Two fixed 2 mm steel pins carry the gears of a small servo. The upper end of each pin is held in a moulded, glass-filled nylon cover, which would creep if the pin bore on it directly. Design the piece between them.

Let z = 0 be the cover's inner ceiling. The seat in the cover is 3.56 mm in diameter, with a 0.3 mm lead-in at its mouth, and runs up to z = 2.3, where it narrows to 2.4 mm. The pin is ground to 2.002–2.008 mm; the more heavily loaded one ends at z = 2.2, with a 0.2 mm chamfer. It must slide in when the cover is closed by hand, and slide out again for service. A hardened gear turns on the pin and may rub against the face at z = 0. The worst sideways load is 245 N, at servo stall. Yearly need: 60,000, two in each servo.

The nylon needs a larger surface to bear on than the pin offers, and the pin needs a harder one than nylon. Turned brass gives both, and the steel gear can rub on its end face in grease.

The outside is 3.6 mm, 0.04 mm over the seat, so the bush is pressed in. It must be knurled to that size, which the program does not draw, so that it stays when the cover comes off even after the nylon has crept. It is 2.3 mm long, which fills the seat and leaves its face flush with the ceiling.

The bore is 2.017 ± 0.005 mm. At 2.01 ± 0.005 mm, just over the largest pin, there would be less play, but the smallest bore would bind on the largest pin by 0.003 mm. The nylon also squeezes the pressed-in bush with about 30 MPa, which closes the bore by up to 2 × 30 × 2.01 × 3.6² / (100,000 × (3.6² − 2.01²)) = 0.002 mm more. Some pins would then not slide in by hand. With the bore at 2.017 mm, the smallest is 2.010 mm once pressed in, and every pin slides without sorting. The play is at most 2.022 − 2.002 = 0.020 mm.

Less the chamfers and the lead-in, 1.85 mm of length bears, inside and out. At 245 N the pin presses on the brass with 245 / (2 × 1.85) = 66 MPa. The bush presses on the nylon with 245 / (3.6 × 1.85) = 37 MPa.

Two 0.15 mm chamfers help assembly: one outside on the end that enters the seat, one in the bore where the pin comes in.

CAD program (CadQuery, mm):

```python
"""Pin bush."""

import cadquery as cq

EDGE_BREAK = 0.15
BUSH_D = 3.6
BUSH_BORE = 2.017  # +-0.005; the pin still slides once the nylon squeezes the bush
BUSH_L = 2.3


def make_pin_bush():
    return (
        cq.Workplane("XY")
        .circle(BUSH_D / 2)
        .circle(BUSH_BORE / 2)
        .extrude(BUSH_L)
        .faces(">Z")
        .edges(cq.selectors.RadiusNthSelector(-1))
        .chamfer(EDGE_BREAK)
        .faces("<Z")
        .edges(cq.selectors.RadiusNthSelector(0))
        .chamfer(EDGE_BREAK)
    )


result = make_pin_bush()
```
